A bell crank that levels a robot's tool turns on this part, at the top of the lower arm. Datum: the arm's machined end face, outward positive, all on the elbow axis.

The face has a 92 mm H7 bore, 6 mm deep, and six M6 threads on a 104 mm circle. Behind it lies a room with screws that must stay clean. The crank brings two ball bearings side by side, 25 x 47 x 12 each; the first inner ring starts at 16 mm. The crank's hub begins at 10 mm, with a 42 mm opening. A cap over the far end leaves a space 36 mm across, up to 54 mm. Both inner rings must be clamped.

Two rods load the crank, acceleration included: 340 N at -22 mm and 300 N at 12 mm. The crank only swings, up to 125°. Dust and oil mist. Make 300 a year.

The part has to locate in a bore, close it, and carry two bearings, all on one axis. That is a turned part, in C45, zinc plated.

A spigot of 91.98 mm, 4 mm long, centres it. The flange is 116 mm across and 8 mm thick, has no centre hole, and so shuts the screw room. It stays 2 mm clear of the crank's hub.

A 31 mm collar passes the hub's 42 mm opening and gives the first ring its shoulder at 16 mm. The 25 mm seat ends at 39 mm, 1 mm before the second ring does, so a nut presses on the ring and not on the shaft. Behind a relief of 18.4 mm follows an M20x1 thread for a bearing nut. The tip at 51 mm stays 3 mm inside the cap.

The moment peaks in the middle of the first bearing, at 22 mm. There it is at most 340 × 0.044 + 300 × 0.010 = 18 N m, which gives 12 MPa in a 25 mm section. The bearings set the size, not the strength.

The model, in build123d:

```python
"""Crank shaft. The stub on which the crank turns; its flange closes the lower arm's head."""

import math
from typing import NamedTuple
from build123d import *

UP = (0, 0, 1)
PITCH = {3: 0.5, 4: 0.7, 5: 0.8, 6: 1, 8: 1.25, 10: 1.5, 12: 1.75}  # ISO 261, coarse
CLEAR = {3: 3.4, 4: 4.5, 5: 5.5, 6: 6.6, 8: 9, 10: 11}  # ISO 273, medium
TAP_DRILL = {(3, 0.5): 2.5, (4, 0.7): 3.3, (5, 0.8): 4.2, (6, 1): 5, (8, 1.25): 6.8, (8, 1): 7, (10, 1.5): 8.5, (10, 1): 9, (12, 1.75): 10.2, (12, 1.25): 10.8}


class Holes(NamedTuple):
    """A pattern of holes: their mouths, the way out of the metal, diameter and depth."""
    points: list
    out: tuple
    d: float
    depth: float
    kind: str = "drill"  # or tap, ream, counterbore
    through: bool = False
    fine: float = 0

    @property
    def pitch(self):
        return self.fine or PITCH[self.d]

    @property
    def drill_depth(self):
        return self.depth + math.ceil(self.d * 0.45) if self.kind == "tap" and not self.through else self.depth

    @property
    def drill_d(self):
        return TAP_DRILL[self.d, self.pitch] if self.kind == "tap" else round(self.d - (0.2 if self.d < 13 else 0.5), 1) if self.kind == "ream" else self.d

    def from_behind(self):
        """Through holes, seen from their other end."""
        return self._replace(points=[tuple(Vector(p) - Vector(self.out) * self.depth) for p in self.points], out=tuple(-v for v in self.out))

    def seats(self, lift=0):
        return [Plane(origin=Vector(p) + Vector(self.out) * lift, z_dir=self.out).location for p in self.points]

    def threads(self):
        return [{"male": False, "d": self.d, "pitch": self.pitch, "from": list(p), "to": list(Vector(p) - Vector(self.out) * self.depth)} for p in self.points]


def polar(r, angle):
    return r * math.cos(math.radians(angle)), r * math.sin(math.radians(angle))


def ring_of(pcd, count, start=0, about=(0, 0)):
    return [(about[0] + a, about[1] + b) for a, b in (polar(pcd / 2, start + 360 * k / count) for k in range(count))]


def at_z(z, points):
    return [(x, y, z) for x, y in points]


LEAD_IN = 0.5
PLAY = 0.02  # comes off a spigot's diameter
HEAD_BACK = 107
HEAD_BORE = 92
STUB_POINTS = ring_of(104, 6)
CRANK_BEARING = (25, 47, 12)
CRANK_SHOULDER_Y = 123
STUB_FLANGE_D, STUB_FLANGE_T, STUB_SPIGOT, STUB_COLLAR_D = 116, 8, 4, 31
STUB_SHOULDER = CRANK_SHOULDER_Y - HEAD_BACK
STUB_END = STUB_SHOULDER + 2 * CRANK_BEARING[2] - 1
STUB_HOLES = Holes(at_z(STUB_FLANGE_T, STUB_POINTS), UP, CLEAR[6], STUB_FLANGE_T, through=True)
STUB_THREAD = (20, 1, 12)
STUB_RELIEF = (18.4, 2)
BELOW = (Align.CENTER, Align.CENTER, Align.MAX)


def outline(points, plane=Plane.XY):
    """A polygon; a point's third number rounds that corner."""
    with BuildSketch() as sketch:
        Polygon(*[p[:2] for p in points], align=None)
        for p in points:
            if len(p) > 2:
                fillet(sketch.vertices().sort_by_distance((*p[:2], 0))[0], p[2])
    return sketch.sketch.moved(plane.location)


def turned(points):
    """A solid of revolution about z, from its half section (radius, height)."""
    with BuildPart() as solid:
        revolve(outline(points, Plane.XZ), axis=Axis.Z)
    return solid.part


def drill(*patterns):
    """Cuts hole patterns into the part that is being built."""
    for holes in patterns:
        with Locations(*holes.seats()):
            if holes.drill_depth > holes.depth:
                Cylinder(holes.drill_d / 2, holes.drill_depth, align=BELOW, mode=Mode.SUBTRACT)
            Cylinder(holes.d / 2, holes.depth, align=BELOW, mode=Mode.SUBTRACT)


spigot, seat = (HEAD_BORE - PLAY) / 2, CRANK_BEARING[0] / 2
nose, neck, start, tip = STUB_THREAD[0] / 2, STUB_RELIEF[0] / 2, STUB_END + STUB_RELIEF[1], STUB_END + STUB_THREAD[2]
with BuildPart() as shaft:
    add(turned([(0, -STUB_SPIGOT), (spigot - LEAD_IN, -STUB_SPIGOT), (spigot, LEAD_IN - STUB_SPIGOT), (spigot, 0), (STUB_FLANGE_D / 2, 0), (STUB_FLANGE_D / 2, STUB_FLANGE_T - 1), (STUB_FLANGE_D / 2 - 1, STUB_FLANGE_T),
                (STUB_COLLAR_D / 2, STUB_FLANGE_T, 2), (STUB_COLLAR_D / 2, STUB_SHOULDER), (seat, STUB_SHOULDER), (seat, STUB_END - 1), (seat - 1, STUB_END),
                (neck, STUB_END), (neck, start), (nose, start), (nose, tip - 0.8), (nose - 0.8, tip), (0, tip)]))
    drill(STUB_HOLES)

result = shaft.part
```
